The part joins a small robot's omni wheel to a plastic gearmotor. All distances run outward from the gearbox face, along the shaft.
- Shaft: 5.4 mm across with two flats 3.7 mm apart, ending at 9 mm. Its end has a 1.8 mm pilot hole, 7 mm deep, for a 2.2 mm tapping screw.
- Wheel: 27.5 mm wide, inner face at 14.5 mm. It has a 4.5 mm centre hole and three 3.2 mm holes on a 16 mm circle, for M3 x 30 bolts with 5.6 mm heads. The bolts may not stand out of the wheel's outer face.
- Torque: 0.08 N m at stall.
- Wheel load: 6.6 N at 35.5 mm, the middle of the outer row of rollers, since the wheel's two rows carry in turn.
- The wheel must come off for repair, from outside.
- Quantity: 4,000 a year.

Torque comes in through two small flats, with about 20 N on their edges at stall, so I want metal there. Die-cast zinc, nickel-plated, forms the socket without machining.

The socket is 7 mm deep and has half a degree of draft. It is 0.03 mm tight at its floor and loose at its mouth, so it goes on easily until the last 2 mm. A 0.4 mm lead-in starts it. A hole, 2.4 mm at its narrow end, runs through the middle for the tapping screw, which clamps the shaft's end against the socket's floor and can be reached through the wheel.

A 4.3 mm spigot centres the wheel. The flange is 22 mm across and 2.5 mm thick: with 27.5 mm of wheel that makes 30 mm, so the bolts end flush. The boss is 9.5 mm thick at the flange, just inside the bolt heads, which begin 5.2 mm from the axis.

The part in CadQuery (millimetres):

```python
"""Hub. Its socket, at z = 0, is pressed onto the 5.4 mm double-flat shaft of a TT gearmotor. z runs outward, from 2 mm off the gearbox face."""

import math
import cadquery as cq

SPAN, INNER_SPAN = 275, 195
ROW_T = 13
ROW_PITCH = 14.5
DRAFT, HOLE_DRAFT = 1, 0.6
CENTRE_HOLE = 4.5
BOLT_R = 8
BOLT_HOLE = 3.2
WHEEL_W = ROW_PITCH + ROW_T
WHEEL_X = (SPAN - WHEEL_W) / 2
BOX_T = 18.8
SHAFT_D, SHAFT_FLAT, SHAFT_OUT = 5.4, 3.7, 9  # acetal; with the payload it bends at 11 MPa, and at 23 while two wheels carry all
DECK_T = 3
CUTOUT_X = 98.5
MOTOR_X = CUTOUT_X - DECK_T - BOX_T  # the gearbox's inner side
HUB_D, FLANGE_D = 9.5, 22
FLANGE_T = 2.5  # such that the bolts end flush with the wheel's face
HUB_X = INNER_SPAN / 2
HUB_L = WHEEL_X - WHEEL_W / 2 - HUB_X
SOCKET_GRIP, SOCKET_DRAFT, SOCKET_LEAD, CAST_DRAFT = 0.03, 0.5, 0.4, 1.6
SOCKET_DEPTH = MOTOR_X + BOX_T + SHAFT_OUT - HUB_X
SPIGOT_D, SPIGOT_H, HUB_HOLE = CENTRE_HOLE - 0.2, 1.5, 2.4


def lean(height, angle=DRAFT):
    return height * math.tan(math.radians(angle))


def cored(d, depth, draft=HOLE_DRAFT):
    """A moulded hole from z = 0 up, of diameter d at its far end."""
    return cq.Workplane("XY").circle(d / 2 + lean(depth, draft)).extrude(depth, taper=draft)


def flatted(d, flats):
    """A circle with two flats."""
    r, x = d / 2, flats / 2
    y = math.sqrt(r**2 - x**2)
    return (
        cq.Workplane("XY")
        .moveTo(x, -y)
        .lineTo(x, y)
        .threePointArc((0, r), (-x, y))
        .lineTo(-x, -y)
        .threePointArc((0, -r), (x, -y))
        .close()
    )


def hub_outside():
    """Boss, flange and the spigot for the wheel."""
    under, root, tip = HUB_L - FLANGE_T, HUB_D / 2, SPIGOT_D / 2 - lean(SPIGOT_H, CAST_DRAFT)
    section = (
        cq.Sketch()
        .polygon([
            (0, 0), (root - lean(under, CAST_DRAFT), 0), (root, under), (FLANGE_D / 2 - lean(FLANGE_T), under), (FLANGE_D / 2, HUB_L), (SPIGOT_D / 2, HUB_L),
            (tip, HUB_L + SPIGOT_H - 0.3), (tip - 0.3, HUB_L + SPIGOT_H), (0, HUB_L + SPIGOT_H), (0, 0),
        ])
        .vertices(cq.selectors.BoxSelector((1, -1, -1), (FLANGE_D, HUB_L - 1, 1)))
        .fillet(0.4)
    )
    return cq.Workplane("XZ").placeSketch(section).revolve(360, (0, 0, 0), (0, 1, 0))


blank, under = hub_outside(), HUB_L - FLANGE_T
play = 2 * lean(SOCKET_DEPTH, SOCKET_DRAFT) - SOCKET_GRIP
socket, mouth = (flatted(SHAFT_D + wider, SHAFT_FLAT + wider) for wider in (play, play + 2 * SOCKET_LEAD))
bolt_holes = (
    cq.Workplane("XY", origin=(0, 0, under))
    .polarArray(BOLT_R, 0, 360, 3)
    .eachpoint(cored(BOLT_HOLE, FLANGE_T).val())
)
hub = (
    blank
    .cut(socket.extrude(SOCKET_DEPTH, taper=SOCKET_DRAFT))
    .cut(mouth.extrude(SOCKET_LEAD + 0.1, taper=45))
    .cut(cored(HUB_HOLE, HUB_L + SPIGOT_H, CAST_DRAFT))
    .cut(bolt_holes)
)

result = hub
```
